Five 50 ml conical tubes have to stand in one centrifuge bucket and come out of it together. Design the insert that holds them.

Datum: the bucket's floor, on its centreline. The bucket's bore is 100.6 mm, with an 11 mm radius at the floor. A domed cap closes it, 133 mm up at the centre. The tubes are 29.3 mm across and 115 mm long, with caps 34.5 mm across and 13 mm high. The cone is 15 mm long and ends in a tip 4.8 mm across. The tips must stand 5 mm above the floor.

In the spin each full tube presses toward the floor with about 2.3 kN, and no tube may rest on its tip alone. By hand, tubes should drop in and lift out freely.

A broken tube wets the insert, which is then autoclaved at 121 °C. We need 1,200 a year.

Polypropylene stands steam at 121 °C and spilt samples, and this shape of sleeves and thin walls is one for a mould.

Five sleeves stand on a radius of 32 mm, which leaves 3 mm between the tubes' caps. The holes narrow from 31 to 30.2 mm, so a tube drops in freely. Each ends in the tube's own cone, which bears all over while the tip hangs 1 mm clear.

The sleeves stand directly on the bucket's floor and carry the 2.3 kN there; I estimate 6 to 7 MPa under them, to be tested. Ring-shaped hollows under each seat keep the plastic from getting thick. The feet are rounded to fit the bucket's corner.

A 3 mm deck, 100 mm across, joins the sleeves 62 mm up and centres the insert. From it a hollow stem for the fingers rises to 131 mm, 11 mm above the tube caps and 2 mm under the bucket's cap.

The model, in CadQuery:

```python
"""Adapter 50."""

import cadquery as cq

BUCKET_BORE = 50.3
FLOOR_CORNER = 11
ADAPTER_H, ADAPTER_WALL, STEM_H, TIP_Z = 62, 2, 131, {50: 5, 15: 3}
ADAPTER_R, GATE_X = 50, {50: -48.5, 15: 48.5}  # the gate lies on a flat of the deck's rim, between two tubes and clear of the bucket
CORINGS = {50: [(4.5, 7.3, 6.4, 7), (10.3, 14.6, 13.6, 15.5)], 15: [(4.2, 8.5, 7.4, 16)]}  # rings under each seat: from and to at the floor; radius and height of the top
TUBES, TIP_R = {50: (29.3, 115, 15, 34.5, 13), 15: (16.9, 120, 22, 22, 11)}, 2.4
TUBE_HOLES = {50: (31, 30.2), 15: (17.5, 17.2)}
TUBE_PLACES = {50: [(32, 72 * k) for k in range(5)], 15: [(38, 40 * k + 20) for k in range(9)] + [(15, 120 * k) for k in range(3)]}


def turned(points):
    """A solid of revolution about Z through corners (r, z) or (r, z, radius)."""
    corners = [p[:2] for p in points]
    profile = cq.Sketch().polygon(corners + corners[:1])
    for u, v, radius in (p for p in points if len(p) == 3):
        profile = profile.reset().vertices(cq.NearestToPointSelector((u, v, 0))).fillet(radius)
    return cq.Workplane("XZ").placeSketch(profile.reset()).revolve(360, (0, 0), (0, 1))


def tube_hole(ml):
    """The seat of a conical tube: it has the tube's own cone, which bears all over while the tip stays 1 clear."""
    (mouth, foot), (body, _, cone, *_), tip = (d / 2 for d in TUBE_HOLES[ml]), TUBES[ml], TIP_Z[ml]
    slope = (body / 2 - TIP_R) / cone
    return [(0, tip - 1), (TIP_R - slope, tip - 1), (foot, tip + (foot - TIP_R) / slope), (mouth, ADAPTER_H - 0.8), (mouth + 0.8, ADAPTER_H)]


def at_tubes(tool, ml):
    """A copy of the tool at each tube's place."""
    places = [cq.Location((0, 0, 0), (0, 0, 1), a) * cq.Location((r, 0, 0)) for r, a in TUBE_PLACES[ml]]
    return cq.Workplane("XY").pushPoints(places).eachpoint(lambda loc: tool.val().moved(loc))


STEM_CORE = [(0, ADAPTER_H - 3), (2.8, ADAPTER_H - 3), (1.2, STEM_H - 14), (0, STEM_H - 14)]
ml = 50

sleeve = TUBE_HOLES[ml][0] / 2 + ADAPTER_WALL
gate = (
    cq.Workplane("XY")
    .center(1.5 * GATE_X[ml], 0)
    .box(abs(GATE_X[ml]), 2 * ADAPTER_R, STEM_H, centered=(True, True, False))
)
part = (
    turned([(0, ADAPTER_H - 3), (ADAPTER_R, ADAPTER_H - 3), (ADAPTER_R, ADAPTER_H), (4.7, ADAPTER_H, 0.5), (2.1, STEM_H, 1), (0, STEM_H)])
    .cut(turned(STEM_CORE))
    .cut(gate)
    .union(at_tubes(turned([(0, 0), (sleeve - 0.4, 0), (sleeve + 0.2, ADAPTER_H - 1), (0, ADAPTER_H - 1)]), ml))
    .cut(at_tubes(turned([*tube_hole(ml), (0, ADAPTER_H)]), ml))
)
for inner, outer, top, high in CORINGS[ml]:
    part = part.cut(at_tubes(turned([(inner, 0), (outer, 0), (top + 0.8, high), (top - 0.2, high)]), ml))

result = part.intersect(
    turned([(0, 0), (BUCKET_BORE - 0.05, 0, FLOOR_CORNER), (BUCKET_BORE - 0.05, STEM_H + 1), (0, STEM_H + 1)])
)
```
